This table carries 96 upright tubes, 15 mm across, under the nozzles of a benchtop filling machine, in 12 columns and 8 rows at 27.5 mm pitch, and takes up to 100 N anywhere. From the centre of its underside, it rests on two carriage rails 10 mm wide and 108 long, centred 66 mm to each side, which have M5 threads 27.5 mm before and behind the middle and a 6 mm dowel at the middle that stands 7 mm proud; on top, eight M4 screws at 0 and ±167.5 mm across and 0 and ±106 mm along (none at the centre) hold a rack on posts. It travels 250 mm between guards 548 mm apart and passes between columns 435 mm apart, must leave 25 mm for fingers everywhere, is started and stopped at 1.5 m/s², gets splashed, and is needed 150 times a year.

The finger gaps set the outline: 548 - 250 - 2 x 25 = 248 mm along the travel, and 370 mm across, which leaves 32 mm to each column. I mill it from 20 mm 6061 plate, first from below and then from above.

Each tube stands in a pocket 15.5 mm wide and 8 deep, which fixes its foot while the rack holds it higher up. Since every start has to push the table, three pockets 7 mm deep lighten it from below by 0.9 kg. They leave 5 mm under the tubes, and none of them lies over the carriage rails.

With 100 N on a side edge, the weakest line is the tube column 96 mm out: 100 x 89 mm on 124 mm of metal at least 13 thick gives about 2.5 MPa.

The M5 heads are sunk 6 mm between the tubes. Two reamed holes slip over the dowels, so the table goes back in the same place after cleaning.

CAD program (CadQuery, mm):

```python
"""Table."""

import cadquery as cq

PITCH = {3: 0.5, 4: 0.7, 5: 0.8, 6: 1.0, 8: 1.25}
CLEAR = {3: 3.4, 4: 4.5, 5: 5.5, 6: 6.6}
COUNTERBORE = {3: 6.5, 4: 8, 5: 9.5, 6: 11}
LEAD_IN = 0.5
SLIP_6 = 6.03
Y_WING = (61, 71)
TABLE = (370, 248, 20)
TUBE_D = 15
TUBE_PITCH = 27.5
TUBE_COLUMNS = 12
TUBE_ROWS = 8
POCKET_DEPTH = 8
TABLE_POCKET = 7
POSTS = [(167.5 * i, 106 * j) for i in (-1, 0, 1) for j in (-1, 0, 1) if i or j]
TABLE_HOLES = [(s * sum(Y_WING) / 2, t * TUBE_PITCH) for s in (-1, 1) for t in (-1, 1)]
TABLE_DOWELS = [(s * sum(Y_WING) / 2, 0) for s in (-1, 1)]


def tap(places, d, depth):
    """Blind threads, with the tap drill three pitches deeper."""
    return places.cboreHole(d - PITCH[d], d, depth, depth + 3 * PITCH[d])


def bore(places, d, depth, lead_in=LEAD_IN):
    """A bore for a bearing, spigot or dowel, with its lead-in."""
    return places.cskHole(d, d + 2 * lead_in, 90, depth)


def counterbore(places, d, depth, sunk):
    return places.cboreHole(CLEAR[d], COUNTERBORE[d], sunk, depth)


def rounded(centres, w, h, r, depth):
    return cq.Workplane("XY").pushPoints(centres).rect(w, h).extrude(depth).edges("|Z").fillet(r)


t = TABLE[2]
table = (
    cq.Workplane("XY")
    .box(*TABLE, centered=(True, True, False))
    .cut(rounded([(-118, 0), (118, 0)], 80, 190, 12, TABLE_POCKET))  # lightening pockets
    .cut(rounded([(0, 0)], 104, 190, 12, TABLE_POCKET))
    .faces(">Z")
    .workplane(origin=(0, 0, 0))
    .rarray(TUBE_PITCH, TUBE_PITCH, TUBE_COLUMNS, TUBE_ROWS)
    .hole(TUBE_D + 0.5, POCKET_DEPTH)
)
table = counterbore(table.faces(">Z").workplane(origin=(0, 0, 0)).pushPoints(TABLE_HOLES), 5, t, 6)
table = tap(table.faces(">Z").workplane(origin=(0, 0, 0)).pushPoints(POSTS), 4, 10)
table = bore(table.faces("<Z").workplane(origin=(0, 0, 0)).pushPoints(TABLE_DOWELS), SLIP_6, 8)

result = table
```
